- Job: stand a hand lift's post upright on a cabinet's deck. The post carries a glass jar at its side.
- Datum: the post's axis on the deck's upper face.
- Post: 25 mm ground shaft, M8 thread in its lower end, top at height 653. Play in its seat may let the top lean 1 mm at most.
- Deck: 7 mm of steel with four 9 mm holes on a 33 mm radius, at 45° to the line toward the jar. M8 × 16 bolts come from below.
- Guide rod: 11.95 mm diameter, 31 mm from the axis on the side away from the jar. It starts 1 mm above the deck, and must be locked but removable.
- The chamber's baseplate begins 48 mm from the axis. The sliding carriage comes down to height 80.
- Load: 49 N m of tilting moment from the jar and a hand on its guard.
- Laboratory bench; 40 a year.

A post is only as upright as its seat, so flange and socket are turned from one slug of 304. A welded socket would pull out of square as it cooled.

The socket holds 50 mm of the post with 0.04 mm of play. The top can then lean 0.04/50 · 587 = 0.5 mm. It ends at height 66, 14 mm under the carriage. Its wall is 6 mm, and at the root the moment gives 49 000/3930 = 12 MPa. An M8 screw from below, its head sunk 9 mm deep, pulls the post down.

The flange is 90 mm across, which leaves 3 mm to the baseplate. The bolts stand in two rows 47 mm apart, so each of the two pulled ones takes 49/0.047/2 = 520 N. The flange is 16 mm thick: blind M8 threads 11 mm deep fit without breaking through the top.

A reamed 12 mm hole seats the guide rod, and an M5 set screw from the rim locks it.

The model, in FreeCAD:

```python
"""Lift foot."""

import math
import FreeCAD as App
import Part
from FreeCAD import Vector

LIFT_POST_D = 25
GUIDE_D = 12
GUIDE_X = -31
LIFT_FOOT_D, LIFT_FOOT_T, SOCKET_D, SOCKET_TOP = 90, 16, 37, 66
LIFT_BOLT_R = 33
POST_SCREW_H, POST_PLAY = 9, 0.04  # the post is h6 shafting as sold, so its play is in the bores
PITCH = {3: 0.5, 4: 0.7, 5: 0.8, 6: 1, 8: 1.25, 10: 1.5, 12: 1.75}
TAP_DRILL = {3: 2.5, 4: 3.3, 5: 4.2, 6: 5, 8: 6.8, 10: 8.5}
CLEARANCE, COUNTERBORE = {3: 3.4, 4: 4.5, 5: 5.5, 6: 6.6, 8: 9}, {5: 10, 6: 11, 8: 15}  # ISO 273 medium; DIN 974
DRILL_POINT = 140
TAP_RUN_OUT = 2


def circle_of(r, count, first=0):
    angles = [math.radians(first + 360 * k / count) for k in range(count)]
    return [Vector(r * math.cos(a), r * math.sin(a), 0) for a in angles]


LIFT_BOLTS = circle_of(LIFT_BOLT_R, 4, 45)


def hole(d, z0, z1, at=Vector(0, 0, 0)):
    return Part.makeCylinder(d / 2, z1 - z0, at + Vector(0, 0, z0))


def drilled(d, depth, at):
    """A blind hole that enters along z and ends in the drill's point."""
    point = d / 2 / math.tan(math.radians(DRILL_POINT / 2))
    return [hole(d, 0, depth, at), Part.makeCone(d / 2, 0, point, at + Vector(0, 0, depth))]


def tapped(d, depth, at):
    return [hole(d, 0, depth, at)] + drilled(TAP_DRILL[d], depth + TAP_RUN_OUT * PITCH[d], at)


r, s = LIFT_FOOT_D / 2, SOCKET_D / 2
fillet = 1
outline = Part.makePolygon([
    Vector(s, 0, LIFT_FOOT_T + fillet),
    Vector(s, 0, SOCKET_TOP - 1),
    Vector(s - 1, 0, SOCKET_TOP),
    Vector(0, 0, SOCKET_TOP),
    Vector(0, 0, 0),
    Vector(r, 0, 0),
    Vector(r, 0, LIFT_FOOT_T - 1),
    Vector(r - 1, 0, LIFT_FOOT_T),
    Vector(s + fillet, 0, LIFT_FOOT_T),
])
mid = fillet * (1 - math.sqrt(0.5))
corner = Part.Arc(
    Vector(s + fillet, 0, LIFT_FOOT_T),
    Vector(s + mid, 0, LIFT_FOOT_T + mid),
    Vector(s, 0, LIFT_FOOT_T + fillet),
).toShape()
profile = Part.Face(Part.Wire(outline.Edges + [corner]))
foot = profile.revolve(Vector(0, 0, 0), Vector(0, 0, 1), 360)

cuts = [
    hole(LIFT_POST_D + POST_PLAY, LIFT_FOOT_T, SOCKET_TOP),
    hole(CLEARANCE[8], 0, LIFT_FOOT_T),
    hole(COUNTERBORE[8], 0, POST_SCREW_H),
]
for bolt in LIFT_BOLTS:
    cuts += tapped(8, 11, bolt)
cuts.append(hole(GUIDE_D, 0, LIFT_FOOT_T, Vector(GUIDE_X, 0, 0)))
# cross hole from outside the rim to the middle of the guide hole
cuts.append(Part.makeCylinder(5 / 2, GUIDE_X + r + 1, Vector(-r - 1, 0, LIFT_FOOT_T / 2), Vector(1, 0, 0)))

for tool in cuts:
    foot = foot.cut(tool)

result = foot.removeSplitter()
Part.show(result)
```
